The arm stands on this part and turns with it. z runs down the axis from the worm wheel's middle.

- Arm's gearbox: flat on top, at z −28; M4 screws from below at (x,y) (−22,3), (−7,30.5), (5,30.5).
- Cable guard: two M3 screws from above at (−2,−31), (16,−24).
- Base cover: stands still under the flange, top at z −23.5, with a 24 mm hole round the shaft.
- Seal: for a 22 mm shaft, z −21 to −17.
- Main bearing: 20 bore, z −15.5 to −8.5, fitted by hand.
- Wheel: 11 wide; bore tapers 8° a side from 19.6 at z −5.5. An M15×1 nut and spring draw it on with 3000 N; it slips at 22 N m.
- End bearing: 12 bore, z 15.5 to 20.5, with a circlip; then a 12 mm encoder ring to z 25.

Four leads, two of 2.4 and two of 1.6 mm, pass through. The arm's moment is 15 N m. Outdoors; 150 a year.

Every fit lies on one axis and the diameters fall from the top down, so the part is turned from 7075 bar and the bearings, wheel and nut go on from below.

The flange is 74 mm across and 4 mm thick. The farthest M4 countersink reaches 35.8 mm from the axis, which leaves 1.2 mm of rim. Below it come 21.97 mm for the seal, 19.99 mm so that the main bearing slides on by hand, the 8 degree cone, 14.97 mm for the nut's thread and 12.01 mm for a pressed end bearing.

A 9 mm bore takes the leads. At the main bearing the hollow section bears 15 N m / 753 mm³ = 20 MPa. At the thread's root the spring adds 3000 N / 86 mm² = 35 MPa. Both are low for 7075.

The model, in build123d:

```python
"""Turret spindle. The arm's moment turns with it, so the main bearing's outer ring is the tight one, and the spindle slides into the inner ring by hand."""

import math
from build123d import *

TURRET_JOURNAL = 19.99
AXLE_Z = 68
TUB_TOP = 20.5
GASKET_GAP = 0.8
LID_T = 2
LID_Z = TUB_TOP + GASKET_GAP
DECK_Z = AXLE_Z + LID_Z + LID_T
TRAY_FLOOR = 4.2
WHEEL_W = 11
BOX_Y = (-19.5, 34.5)
BOX_Z = (-21, 26)
MAIN_BEARING_Z = -15.5
END_BEARING_Z = 15.5
SHAFT_END = 25.2
SHAFT_BORE = 9
CONE_D = 19.6
CONE_ANGLE = 8
BOX_FEET = [(-11, 15), (4, -12.5), (16, -12.5)]  # x, z
TURRET_X, TURRET_Y, TURRET_D, TURRET_T = -58, 12, 74, 4
SHOULDER_X, SHOULDER_Y, SHOULDER_Z = -69, -6, 184
TURRET_TOP = SHOULDER_Z - BOX_Y[1]
TURRET_WHEEL_Z = DECK_Z + TRAY_FLOOR + BOX_Z[1]
GUARD_SCREWS = [(-2, 31), (16, 24)]
Z = Vector(0, 0, 1)


def outline(points, plane=Plane.XY, radius=0):
    """A closed outline; a point's third number, or else radius, rounds that corner."""
    with BuildSketch(plane) as sketch:
        Polygon(*[p[:2] for p in points], align=None)
        for x, y, r in [(*p, radius)[:3] for p in points]:
            if r:
                fillet(sketch.vertices().sort_by_distance((x, y, 0))[0], r)
    return sketch.sketch


def turned(*points):
    """Half the section of a round piece, as (diameter, z) or (diameter, z, chamfer)."""
    plain, section = [Vector(p[0] / 2, p[1]) for p in points], []
    for k, p in enumerate(points):
        beside = (plain[k - 1], plain[(k + 1) % len(plain)])
        section += [plain[k] + (q - plain[k]).normalized() * p[2] for q in beside] if len(p) > 2 else [plain[k]]
    return outline([(p.X, p.Y) for p in section], Plane.XZ)


def drill(spots, along, *steps):
    """Cuts a stepped hole, given as (diameter, depth) from its mouth, into the open piece at each spot."""
    tool = Solid.revolve(turned((0, steps[0][1]), *steps, (0, steps[-1][1])).face(), 360, Axis.Z)
    add([Plane(spot, z_dir=along).location * tool for spot in spots], mode=Mode.SUBTRACT)


def plain(d, depth):
    return (d, 0), (d, depth)


def sunk(d, depth):
    """Clearance and countersink for ISO 10642."""
    head, free = 2.24 * d + 0.1, round(1.12 * d, 1)
    return (head, 0), (free, (head - free) / 2), (free, depth)


def cone(z, grip=0):
    """The slip clutch's cone. Greased, and under 3000 N of the disc spring, it slips at 22 N m; the turret's drive gives 8 at most."""
    return CONE_D - grip - (2 * z + WHEEL_W) * math.tan(math.radians(CONE_ANGLE)), z


def output_shaft(journal):
    """From the main bearing's shoulder to the encoder's seat; the nut's thread is M15 x 1."""
    foot, tip, clip = cone(-WHEEL_W / 2 - 1), cone(WHEEL_W / 2 - 1), END_BEARING_Z + 5
    return [(21.97, MAIN_BEARING_Z), (journal, MAIN_BEARING_Z), (journal, MAIN_BEARING_Z + 7), foot, tip, (14.97, tip[1]),
            (14.97, END_BEARING_Z - 0.2, 0.6), (12.01, END_BEARING_Z - 0.2), (12.01, clip), (11.5, clip), (11.5, clip + 1.1), (11.98, clip + 1.1), (11.98, SHAFT_END, 0.3), (SHAFT_BORE, SHAFT_END, 0.5)]


top = TURRET_WHEEL_Z - TURRET_TOP
with BuildPart() as spindle:
    revolve(turned((SHAFT_BORE, top, 0.8), (TURRET_D, top, 0.4), (TURRET_D, top + TURRET_T, 0.4), (21.97, top + TURRET_T), *output_shaft(TURRET_JOURNAL)), Axis.Z)
    drill([(SHOULDER_X + x - TURRET_X, TURRET_Y - SHOULDER_Y - z, top + TURRET_T) for x, z in BOX_FEET], -Z, *sunk(4, TURRET_T))
    drill([(x, -y, top) for x, y in GUARD_SCREWS], Z, *plain(3, TURRET_T))

result = spindle.part
```
